Two sloping tail panels of an aircraft meet over a short flat top, and their spars need a stiff link round both corners. The spar axes rise toward each other at 38.6° and would meet the level top at corners 198 mm apart; each spar is a carbon tube with a 27.4 mm bore that ends 40 mm short of its corner and is free inside for at least 100 mm. A gust bends each corner with about 50 N m, the link lies inside a slim fairing, and 60 are made a year.

The spars are open tubes, so the simplest link is a tube that slides into both and is glued there. A welded or machined corner would put a joint or a lot of waste where the bending is highest; one bent tube has neither.

I take 6061-T6 aluminium, 27 mm across with a 1.5 mm wall, which leaves a 0.2 mm glue gap in the bore. Its section modulus is 726 mm³, so 50 N m gives 69 MPa, about a quarter of yield.

Both bends have a 110 mm radius, four diameters, so the thin wall doesn't fold. The outside of each bend still stretches by 12%, about all that T6 bears, so the tube is bent as T4 and aged to T6 afterwards. They begin just outside the spars' ends, and about 121 mm of straight tube joins them. Each end reaches 90 mm into its spar, over three diameters, so the moment passes as a modest couple and not as peel. Anodising prepares it for the glue, and a 0.1 mm glass ply in the glue gap keeps the aluminium off the carbon, against which it would corrode.

The model, in build123d:

```python
"""Tail knee. Bonded into both spars, it carries the frame's moment round the apex."""

from math import radians, sin, tan
from build123d import *

LEFT, RIGHT = SIDES = (-1, 1)
BOOM_Y = 1170
TAIL_X = 4172
TAIL_SLOPE = 38.6
TAIL_RISE = 855
TAIL_NOSE = 130
APEX_R = 110
KNEE_D = 27
KNEE_WALL = 1.5
KNEE_DEPTH = 90
TAIL_SPAR_YS = (45, 1330)


def spot(place, *point):
    return (place * Pos(*point)).position


def heading(place, *way):
    return spot(place, *way) - place.position


def tail_panel(side):
    return Pos(TAIL_X, side * BOOM_Y, 0) * Rot(90 + side * (90 - TAIL_SLOPE), 0, 0)


APEX = Pos(TAIL_X, 0, TAIL_RISE)
KNEE_YS = TAIL_SPAR_YS[1] - KNEE_DEPTH, TAIL_RISE / sin(radians(TAIL_SLOPE)) - APEX_R * tan(radians(TAIL_SLOPE / 2))  # its end, and the start of its bend


def bridge_body(section, start):
    """A section, led up the left panel, over the flat top and down the right."""
    panel = APEX.inverse() * tail_panel(LEFT)
    knee = KNEE_YS[1]
    centre = spot(panel, 0, knee, -APEX_R)
    face = panel * (Plane.XZ.offset(-knee) * section)
    turn = Axis(centre, (-1, 0, 0))
    left = [Solid.extrude(face, heading(panel, 0, start - knee, 0)), Solid.revolve(face, TAIL_SLOPE, turn)]
    return Solid.extrude(face.rotate(turn, TAIL_SLOPE), (0, -2 * centre.Y, 0)).fuse(*left, *[solid.mirror(Plane.XZ) for solid in left])


def knee_circle(d):
    return Wire.make_circle(d / 2, Plane((TAIL_NOSE, 0, 0)))


with BuildPart() as knee:
    add(bridge_body(Face(knee_circle(KNEE_D), [knee_circle(KNEE_D - 2 * KNEE_WALL)]), KNEE_YS[0]))

result = knee.part
```
